- Second reduction wheel of a servo. It turns round a fixed post and drives a pinion above that post. Heights are from the underside of its teeth.
- Driving pinion: 13 teeth, module 0.3, 25 degrees, shift +0.8, addendum 0.8, 9 mm away, from −0.2 to 1.8.
- Post on the wheel's axis: 6.4 mm diameter up to 4.3, then a 3.4 mm thrust boss up to 4.6 that carries the driven pinion's end. Its flange lies at −0.2. The post can stand 0.01 mm off centre.
- Driven pinion, same axis: 10 teeth, module 0.4, 25 degrees, shift +0.7; teeth turned down to 4.6 mm from 4.6 to 7.8, full above. Root circle 3.56 mm.
- On the driving pinion's axis: a 6.5 mm pinion from 1.8 to 8.1, then a 14.2 mm wheel.
- About 0.5 N m at stall; 1,500 a year.

The teeth have to sit low, beside the post, while the pinion they drive sits above it. So the wheel becomes a bell that drops over the post.

- **Teeth:** 60 − 13 = 47, module 0.3, shift −0.8, 14.22 mm across and 1.6 mm wide. They are thinned by 0.03 mm, so they run free if the post stands off centre.
- **Bell:** a 7 mm bore leaves 0.3 mm round the post. The outside is 8.6 mm, so the wall is 0.8 mm, and it clears the neighbouring 6.5 mm pinion by 1.45 mm.
- **Roof:** 3.2 mm thick, its underside level with the end of the pinion, which rests on the thrust boss. A toothed hole through it takes the pinion's turned-down teeth, which carry the torque; a light press only holds the two together. The top ends 0.3 mm below the wheel overhead.

I turn it from 16MnCr5 bar, broach the hole, hob the rim, then case-harden and grind.

The model, in CadQuery:

```python
"""Second wheel. A bell that covers the gear post."""

import math
import cadquery as cq


class Gear:
    def __init__(self, module, teeth, shift, addendum=1, thinning=0.01, angle=25):  # the pinions are topped, to leave a land
        self.module, self.teeth, self.shift = module, teeth, shift
        self.addendum, self.thinning, self.angle = addendum, thinning, angle


SECOND_WHEEL = Gear(0.3, 47, -0.8, thinning=0.03)
SECOND_PINION = Gear(0.4, 10, 0.7, 0.8)
SECOND_FACE = 1.6
SECOND_STUB = 4.6
SECOND_PILOT = 3.7
LIGHT_PRESS = 0.01
SECOND_Z = 23.9
BELL_D, BELL_BORE, BELL_CEILING, BELL_TOP, BELL_CHAMFER = 8.6, 7, 28.5, 31.7, 0.8


def polar(radius, degrees):
    return radius * math.cos(math.radians(degrees)), radius * math.sin(math.radians(degrees))


def tip_d(gear):
    return gear.module * (gear.teeth + 2 * gear.addendum + 2 * gear.shift)


def root_d(gear):
    return gear.module * (gear.teeth - 2.5 + 2 * gear.shift)


def flank(gear, root, tip):
    """One flank of the tooth on +X, as (radius, degrees) from root to tip: an involute."""
    angle, pitch_r = math.radians(gear.angle), gear.module * gear.teeth / 2
    base_r = pitch_r * math.cos(angle)
    thickness = gear.module * (math.pi / 2 + 2 * gear.shift * math.tan(angle)) - gear.thinning
    at_base = thickness / (2 * pitch_r) + math.tan(angle) - angle
    first, last = (math.sqrt((d / 2 / base_r) ** 2 - 1) for d in (root, tip))
    rolls = [math.sqrt(first**2 + (last**2 - first**2) * k / 4) for k in range(5)]
    return [(base_r * math.hypot(1, t), math.degrees(at_base - t + math.atan(t))) for t in rolls]


def toothed(gear, root=None, tip=None):
    """The outline of a spur gear, with a tooth on +X."""
    points, pitch = flank(gear, root or root_d(gear), tip or tip_d(gear)), 360 / gear.teeth
    (root_r, root_a), (tip_r, tip_a) = points[0], points[-1]
    outline = cq.Workplane("XY").moveTo(*polar(root_r, -root_a))
    for k in range(gear.teeth):
        middle = k * pitch
        rising = [polar(r, middle - a) for r, a in points]
        falling = [polar(r, middle + a) for r, a in reversed(points)]
        outline = (
            outline.spline(rising[1:], includeCurrent=True)
            .threePointArc(polar(tip_r, middle), falling[0])
            .spline(falling[1:], includeCurrent=True)
            .threePointArc(polar(root_r, middle + pitch / 2), polar(root_r, middle + pitch - root_a))
        )
    return outline.close()


def star(pinion, pilot, stub):
    """The hole of a wheel: its pinion's turned-down teeth, less the interference."""
    thinning = pinion.thinning + LIGHT_PRESS / 2
    hole = Gear(pinion.module, pinion.teeth, pinion.shift, pinion.addendum, thinning, pinion.angle)
    return toothed(hole, pilot, stub - LIGHT_PRESS)


bell = (
    cq.Workplane("XY")
    .circle(BELL_D / 2)
    .extrude(BELL_TOP - SECOND_Z)
    .faces(">Z")
    .edges()
    .chamfer(BELL_CHAMFER)
)
bore = cq.Workplane("XY").circle(BELL_BORE / 2).extrude(BELL_CEILING - SECOND_Z)

result = (
    bell.union(toothed(SECOND_WHEEL).extrude(SECOND_FACE))
    .cut(bore)
    .cut(star(SECOND_PINION, SECOND_PILOT, SECOND_STUB).extrude(BELL_TOP - SECOND_Z))
)
```
